- Job: connect one outer busbar of a three-phase board to two branch breakers, one on each side, without touching the other two bars.
- Datum: an M5 thread in the top face of its own bar. The other bars' centres are 35 and 70 mm away on the far side. All are 20 mm wide and level.
- Breaker faces stand 42.5 mm away on the near side and 112.5 on the far side.
- Breaker terminals: mouth 9 mm wide, 10 high and 15 deep. The contact is the mouth's roof, 18 mm above the bar.
- To come out, a breaker moves 2.5 mm toward the bars, lifts 6.5 and slides away.
- A cover guides both ends in slots 7.2 mm wide, 4.5 to 6.5 mm before the breaker faces.
- Neighbouring straps, of other phases, follow at 18 mm pitch. Keep 5.5 mm of air.
- Current: 32 A to each side, and a 10 kA fault until a breaker clears it.
- Quantity: 8,400 a year, for dry indoor use.

At 8,400 a year a stamping tool pays, and it cuts and forms the strap from 1.5 mm copper.

The strap is 9 mm wide, which leaves 9 mm of air to the next one. Each side carries 32 / 13.5 = 2.4 A/mm². A 9 mm end wouldn't enter a 9 mm mouth, so both ends narrow to pins 5 mm wide and 13.5 long, with chamfered tips. There the density is 32 / 7.5 = 4.3 A/mm², over a short length. The taper behind the pin is at most 6.7 mm wide in the cover's slot.

The pins reach 12 mm into the breakers. When a breaker moves 2.5 mm inward to come out, that becomes 14.5 of the 15 mm available.

From its foot the strap climbs at 60 degrees and passes 16.5 mm above the other bars. The foot widens to 12 mm, because an 11 mm spring washer would overhang a 9 mm strip. A short-circuit test must show that the pins stand the fault.

CAD program (FreeCAD, mm):

```python
"""Outer strap."""

import math
import FreeCAD as App
import Part
from FreeCAD import Vector

SHEET, BEND_R = 1.5, 1.5  # defaults of folded(); the strap passes its own
ROW_Y = 120
BRANCH_L = 85
PHASE_PITCH = 35
STRAP_W, STRAP_T, STRAP_R, STRAP_FOOT, STRAP_PAD = 9, 1.5, 2.5, 18, 12
STRAP_RISE, STRAP_RAMP, STRAP_IN, STRAP_LEAD = 16.5, 60, 12, 1
COMB_PIN_W, COMB_PIN_L, STRAP_TAPER = 5, 13.5, 12  # each end is a standard comb pin, 5 x 1.5 x 13.5
STRAP_REACH = ROW_Y - BRANCH_L / 2 + STRAP_IN
CLEARANCE = {3: 3.4, 4: 4.5, 5: 5.5, 6: 6.6, 8: 9}


def rounded(corners):
    """Face inside a closed outline of (point, radius) corners; radius 0 keeps a corner sharp."""
    points = [point for point, size in corners]
    bends = []
    for before, (point, size), after in zip(points[-1:] + points[:-1], corners, points[1:] + points[:1]):
        if not size:
            bends.append((point, None, point))
            continue
        a, b = (before - point).normalize(), (after - point).normalize()
        half = a.getAngle(b) / 2
        start, end = point + a * (size / math.tan(half)), point + b * (size / math.tan(half))
        middle = point + (a + b).normalize() * (size / math.sin(half) - size)
        bends.append((start, middle, end))
    edges = []
    for (start, middle, end), following in zip(bends, bends[1:] + bends[:1]):
        if middle is not None:
            edges.append(Part.Arc(start, middle, end).toShape())
        edges.append(Part.LineSegment(end, following[0]).toShape())
    return Part.Face(Part.Wire(edges))


def folded(corners, thick=SHEET, radius=BEND_R):
    """Section of a bent strip whose middle runs through the corners; radius is the inside one."""
    path = [Vector(0, y, z) for y, z in corners]
    ways = [(b - a).normalize() for a, b in zip(path, path[1:])]
    left, right = [], []
    for point, a, b in zip(path, [ways[0], *ways], [*ways, ways[-1]]):
        mitre = Vector(1, 0, 0).cross(a + b) * (thick / 2 / (1 + a.dot(b)))
        turn = a.cross(b).x
        left.append((point + mitre, radius + thick * (turn < 0) if turn else 0))
        right.append((point - mitre, radius + thick * (turn > 0) if turn else 0))
    return rounded(right + left[::-1])


def both_sides(half):
    """The corners of a symmetric section, from those of its right half."""
    return [(-u, v) for u, v in half[::-1]] + half


def strap_line(bar_y):
    low, high = STRAP_T / 2, STRAP_RISE + STRAP_T / 2
    run = STRAP_RISE / math.tan(math.radians(STRAP_RAMP))
    dip = both_sides([(STRAP_FOOT / 2, low), (STRAP_FOOT / 2 + run, high)])
    return [(-STRAP_REACH - bar_y, high), *dip, (STRAP_REACH - bar_y, high)]


def strap_tip():
    """One side of a strap's end, as half width and distance from the tip: lead-in, pin and taper."""
    pin = COMB_PIN_W / 2
    return [(pin - STRAP_LEAD, 0), (pin, STRAP_LEAD), (pin, COMB_PIN_L), (STRAP_W / 2, COMB_PIN_L + STRAP_TAPER)]


def prism(points, z, height):
    """Upright prism on a closed outline of (x, y) points."""
    outline = [Vector(x, y, z) for x, y in points]
    return Part.Face(Part.makePolygon(outline + outline[:1])).extrude(Vector(0, 0, height))


bar_y = PHASE_PITCH

section = folded(strap_line(bar_y), STRAP_T, STRAP_R)
strap = section.translated(Vector(-STRAP_W / 2, 0, 0)).extrude(Vector(STRAP_W, 0, 0))

tip = [(x, STRAP_REACH - back - bar_y) for x, back in strap_tip()] + [(STRAP_W / 2, STRAP_REACH - bar_y)]
waste = prism(tip, STRAP_RISE - STRAP_T, 3 * STRAP_T)
middle = Vector(0, -bar_y, 0)
wastes = [waste, waste.mirror(middle, Vector(1, 0, 0))]
wastes += [w.mirror(middle, Vector(0, 1, 0)) for w in wastes]
for waste in wastes:
    strap = strap.cut(waste)

side, flat = STRAP_PAD / 2, STRAP_W / 2
pad = prism(
    [(side, -flat), (side, flat), (flat, side), (-flat, side),
     (-side, flat), (-side, -flat), (-flat, -side), (flat, -side)],
    0, STRAP_T)
strap = strap.fuse(pad).removeSplitter()
strap = strap.cut(Part.makeCylinder(CLEARANCE[5] / 2, 3 * STRAP_T, Vector(0, 0, -STRAP_T)))

result = strap
Part.show(result)
```
